A welding robot of 284 kg stands on a round steel pedestal. This part closes the top of the pedestal and takes the robot's three foot bolts.

- Below it: a steel shell, 650 mm outside and 634 mm inside, centred on the pedestal's axis.
- On it: three steel pads, 18 mm thick, which are welded down and machined afterwards.
- Foot bolts: M16, class 12.9 and meant to be tightened as such, on a radius of 237.3 mm, 120° apart, the first straight ahead. They come from above and end 19 mm below the pads' underside.
- Load: when the arm accelerates hard, one bolt pulls up with about 9.8 kN.
- Indoors, among spatter and dust.
- 1,000 a year.

The pull of a foot bolt has to reach the shell, whose inner face is 80 mm further out. That bends the plate with 9.8 kN × 80 mm = 784 N m. Spread over about 200 mm of width, a 20 mm plate sees 59 MPa. At 10 mm it would be four times that, and the foot bolts would have only about half their thread.

I laser-cut a 650 mm disc, flush with the shell, from the fine-grained steel S460M, which welds readily to the S235 of shell and pads. A 200 mm hole in the middle takes off 4.9 kg. The three M16 threads go right through and hold the bolts over 19 mm. They are cut after welding, in the same clamping as the pads, so that heat cannot shift them. The plate is painted with the finished pedestal.

The threads decide the steel. At class 12.9 each bolt pulls with about 135 kN, but 19 mm of M16 thread has about 640 mm² in shear, and in S235 that begins to yield at 83 kN. S355 would still fall short, at 128 kN. S460M has a yield point of 440 MPa at this thickness, and its threads hold to about 163 kN. That bears the full tightening, to about 350 N m, even with the arm's whole pull on top.

The part in FreeCAD (millimetres):

```python
"""Top plate."""

import math

import FreeCAD as App
import Part
from FreeCAD import Vector

SHELL_D = 650
TOP_T = 20
TOP_BORE = 200
FOOT_SPAN = 411
FOOT_R = FOOT_SPAN / math.sqrt(3)


def polar(r, degrees):
    return r * math.cos(math.radians(degrees)), r * math.sin(math.radians(degrees))


FEET = [polar(FOOT_R, a) for a in (0, 120, 240)]
# The plate is S460M: in S235 these threads would yield under fully tightened class 12.9 bolts.
FOOT_THREAD_D = 16

plate = Part.makeCylinder(SHELL_D / 2, TOP_T)
cuts = [Part.makeCylinder(TOP_BORE / 2, TOP_T + 2, Vector(0, 0, -1))]
cuts += [Part.makeCylinder(FOOT_THREAD_D / 2, TOP_T + 2, Vector(x, y, -1)) for x, y in FEET]

result = plate.cut(cuts)
Part.show(result)
```
